An air-driven glove curls the ring finger by pushing two sewn-on anchors apart along the finger's back. The cloth between them, over the last joint, is this part.

Datum: the middle of its rear edge, where it meets the cloth behind, at the level of the finger's side seams.

- Finger inside, at 0, 19 and 34 mm from the datum: about 17, 17 and 18.5 mm wide, rising 11, 9.5 and 6.5 mm above the side seams. Its centre drifts 1.5 mm toward the thumb. It ends at about 43 mm.
- A fingertip pocket is sewn to its edge from 17 mm onward.
- The joint lies 10.5 mm below the cloth's inner face and bends 50 degrees.
- The anchors are sewn on along the top of the back, with their middles about 1 and 34 mm from the datum; the first reaches over the rear edge. They pull with up to 15.4 N.
- Some 260,000 bends, and hand washing.
- 30,000 needed yearly.

Bending is what settles the material. With 2 mm cloth, the middle of its thickness lies 11.5 mm above the joint, so 50 degrees draws it out by 11.5 x 0.873 = 10 mm. A woven cloth would hold the finger straight; neoprene with a four-way stretch facing gives way and still passes the pull from anchor to anchor.

The cloth is die-cut flat, in one piece with the cloth behind it, and steamed on a hand last, which gives it the domed end without darts or seams over the nail. Its outer face is about 21 mm wide and 13 mm high at the rear edge, and falls to 8.5 mm high near the tip before it closes in the dome, 45.5 mm from that edge.

The lower edges lie in the plane of the side seams, where the pocket meets them. A line of stitches runs round the finger 4 mm above that edge and draws the face in by 0.35 mm.

CAD program (build123d, mm):

```python
"""Ring tip panel, drawn in the whole hand's frame: u (X) runs across toward the little finger, v (Y) toward the fingertips, w (Z) up out of the back, from the level of the side seams. The brief's datum lies at (29.5, 143, 0)."""

import math
from bisect import bisect
from build123d import *

CLOTH = 2  # each domed piece is cut flat on a steel-rule die, sewn, and steamed on one hand last; it is drawn as it leaves the last
TOPSTITCH_AT, TOPSTITCH_W, TOPSTITCH_DEEP = 4, 0.6, 0.35  # the line of stitches round each digit, over the side seam
PALM = [(-10, 0, 28.5, 20), (10, -1.5, 31.5, 20), (30, -3.5, 34.5, 20), (48, -5, 37.5, 19), (64, -3, 45, 17), (80, -4, 49, 16), (92, -3, 46, 15), (104, 3, 38.5, 14), (140, 4, 36, 11)]
PALM_FULL, KNUCKLES, WEBS = 3.2, 100, 134  # fullness of its section; it falls from the knuckles to the webs
DIGIT_FULL, DIGIT_FADE, BLEND = 2.6, 25, 4  # fullness of a digit's section; its ridge runs out into the hand, and blends with its neighbours
RIDGES = {
    "Thumb": (-50, [(72, 28, 15, 14.5), (92, 29.5, 11.5, 15), (104, 30, 10.5, 14), (113, 30.5, 11, 13), (122, 29.5, 10, 11.5), (137, 29.5, 7.5, 7)]),
    "Index": (0, [(80, -18, 19, 16), (105, -19, 16, 15), (125, -20, 12.5, 14), (143, -22.5, 11, 13.5), (160, -26, 11.5, 11.5), (176, -30, 12, 7.5)]),
    "Middle": (0, [(90, 7, 16, 16), (116, 7, 14, 15), (138, 6, 11, 14.5), (157, 6, 10, 13.5), (175, 4, 10, 11.5), (191, 3, 11, 8.5)]),
    "Ring": (0, [(78, 28, 14, 14.5), (104, 30, 11, 13.5), (125, 29.5, 11, 14), (143, 29.5, 10.5, 13), (162, 28.5, 10.5, 11.5), (177, 28, 11.5, 8.5)]),
    "Little": (24, [(88, 6, 11, 11), (106, 3.5, 11, 12.5), (120, 3, 11, 14), (140, 3, 10, 12), (157, 3, 8.5, 8)]),
}
PALM_SIDE = 1.1  # depth of the fingers' pockets, to the height of the back
THUMB_SIDE = [(104, 1.3), (122, 1.5), (137, 2.1), (150, 2.1)]  # the same along the thumb, which lies on edge in a deep pocket
CUFF_EDGE, BLUE_EDGE = -1, 75  # along v
SEAM_THUMB, SEAM_INDEX = -64, -38  # the zones' limits along u
SEAM_MIDDLE, SEAM_RING, SEAM_LITTLE = -6.5, 17.5, 41
SEAMS = {"Index": (105, 143), "Middle": (116, 155), "Ring": (104, 143), "Little": (107,)}  # the same along v; the cloth runs on across them, uncut
THUMB_POCKET = (17, 44, 107, 146)  # across and along the thumb: it reaches past the thumb's joint, down to the web
POCKETS = {"Index": (-45, -12, 160, 191), "Middle": (-11, 18, 173, 205), "Ring": (13, 43, 160, 192), "Little": (48, 80, 126, 157)}


def between(rows, s):
    """The sizes at s, on a smooth curve through rows (s, size, ...)."""
    k = min(max(bisect([r[0] for r in rows], s), 1), len(rows) - 1)
    before, a, b, after = rows[max(k - 2, 0)], rows[k - 1], rows[k], rows[min(k + 1, len(rows) - 1)]
    step = b[0] - a[0]
    t = min(max((s - a[0]) / step, 0), 1)
    beyond = min(max(s - a[0] - t * step, -10), 10)
    sizes = []
    for i in range(1, len(a)):
        p, q = (b[i] - before[i]) / (b[0] - before[0]), (after[i] - a[i]) / (after[0] - a[0])
        sizes.append(a[i] + t * t * (3 - 2 * t) * (b[i] - a[i]) + step * t * (1 - t) * ((1 - t) * p - t * q) + beyond * (q if t else p))
    return sizes


def turned(u, v, heading):
    """(u, v) as across and along a line of that heading."""
    c, s = math.cos(math.radians(heading)), math.sin(math.radians(heading))
    return u * c - v * s, u * s + v * c


def back(u, v, digits=tuple(RIDGES)):
    """How high the glove's back stands over the side seams: the hand, with the ridges of these digits blended in."""
    centre, half, high = between(PALM, v)
    w = high * (1 - abs((u - centre) / half) ** PALM_FULL - (max(v - KNUCKLES, 0) / (WEBS - KNUCKLES)) ** PALM_FULL)
    for heading, rows in map(RIDGES.get, digits):
        across, along = turned(u, v, heading)
        centre, half, high = between(rows, along)
        past = max((along - rows[-1][0]) / rows[-1][2], (rows[0][0] - along) / DIGIT_FADE, 0)
        ridge = high * (1 - math.hypot((across - centre) / half, past) ** DIGIT_FULL)
        w = max(w, ridge) + max(BLEND - abs(w - ridge), 0) ** 2 / (4 * BLEND)
    return w if w > 0 else 12 * math.tanh(w / 12)


def over(height, u, v, gap):
    """The point that lies so far off the surface at (u, v)."""
    normal = Vector(height(u - 0.5, v) - height(u + 0.5, v), height(u, v - 0.5) - height(u, v + 0.5), 1).normalized()
    return Vector(u, v, height(u, v)) + normal * gap


def digit_back(*digits):
    return lambda u, v: back(u, v, digits)


def pocket(digit):
    return lambda u, v: PALM_SIDE * back(u, v, (digit,))


def thumb_pocket(across, along):
    """The depth of the thumb's pocket, in the thumb's own frame."""
    return between(THUMB_SIDE, along)[0] * back(*turned(across, along, -RIDGES["Thumb"][0]), ("Thumb",))


PANELS = {
    "Hand back": (back, (-68, 56, CUFF_EDGE, BLUE_EDGE), -CLOTH, CLOTH, 1),
    "Thumb root panel": (back, (SEAM_THUMB, SEAM_INDEX, BLUE_EDGE, 109), -CLOTH, CLOTH, 1),
    "Thumb tip panel": (back, (-96, SEAM_THUMB, BLUE_EDGE, 121), -CLOTH, CLOTH, 1),
    "Index root panel": (back, (SEAM_INDEX, SEAM_MIDDLE, BLUE_EDGE, SEAMS["Index"][0]), -CLOTH, CLOTH, 1),
    "Index middle panel": (digit_back("Index"), (-40, SEAM_MIDDLE, *SEAMS["Index"]), -CLOTH, CLOTH, 1),
    "Index tip panel": (digit_back("Index"), (-45, -8, SEAMS["Index"][1], 191), -CLOTH, CLOTH, 1),
    "Middle root panel": (back, (SEAM_MIDDLE, SEAM_RING, BLUE_EDGE, SEAMS["Middle"][0]), -CLOTH, CLOTH, 1),
    "Middle middle panel": (digit_back("Middle"), (SEAM_MIDDLE, SEAM_RING, *SEAMS["Middle"]), -CLOTH, CLOTH, 1),
    "Middle tip panel": (digit_back("Middle"), (-11, 18, SEAMS["Middle"][1], 205), -CLOTH, CLOTH, 1),
    "Ring root panel": (back, (SEAM_RING, SEAM_LITTLE, BLUE_EDGE, SEAMS["Ring"][0]), -CLOTH, CLOTH, 1),
    "Ring middle panel": (digit_back("Ring", "Little"), (SEAM_RING, SEAM_LITTLE, *SEAMS["Ring"]), -CLOTH, CLOTH, 1),
    "Ring tip panel": (digit_back("Ring"), (13, 43, SEAMS["Ring"][1], 192), -CLOTH, CLOTH, 1),
    "Little root panel": (back, (SEAM_LITTLE, 66, BLUE_EDGE, SEAMS["Little"][0]), -CLOTH, CLOTH, 1),
    "Little tip panel": (digit_back("Little"), (SEAM_LITTLE, 80, SEAMS["Little"][0], 156), -CLOTH, CLOTH, 1),
    **{f"{digit} pocket": (pocket(digit), limits, -CLOTH, CLOTH, -1) for digit, limits in POCKETS.items()},
    "Thumb pocket": (thumb_pocket, THUMB_POCKET, -CLOTH, CLOTH, -1),
}


def last(name, gap, margin=4):
    """The solid under a panel's surface, a margin larger than the panel."""
    height, (u0, u1, v0, v1), *_ = PANELS[name]
    step = 0.8 if u1 in (SEAM_INDEX, SEAM_LITTLE) or name == "Thumb pocket" else 1.6  # these have tight creases
    across, along = (math.ceil((size + 2 * margin) / step) for size in (u1 - u0, v1 - v0))
    net = [[over(height, u0 - margin + i * step, v0 - margin + j * step, gap) for j in range(along + 1)] for i in range(across + 1)]
    return Solid.extrude(Face.make_surface_from_array_of_points(net, tol=0.05, min_deg=3, max_deg=3), (0, 0, -50))


def panel(name, stitches=None):
    """Cloth shaped on the last and trimmed at its limits. Within the solid `stitches`, a line of stitching draws its face in."""
    _, (u0, u1, v0, v1), gap, thick, side = PANELS[name]
    with BuildPart() as cloth:
        with Locations((u0, v0)):
            Box(u1 - u0, v1 - v0, 30, align=Align.MIN)
        add(last(name, gap + thick), mode=Mode.INTERSECT)
        add(last(name, gap), mode=Mode.SUBTRACT)
        if stitches:
            add(stitches - last(name, gap + thick - TOPSTITCH_DEEP), mode=Mode.SUBTRACT)
        if side < 0:
            mirror(about=Plane.XY, mode=Mode.REPLACE)
    return cloth.part


name = "Ring tip panel"

u0, u1, v0, v1 = PANELS[name][1]

result = panel(name, Solid.make_box(u1 - u0 + 2, v1 - v0 + 2, TOPSTITCH_W, Plane((u0 - 1, v0 - 1, TOPSTITCH_AT))))
```
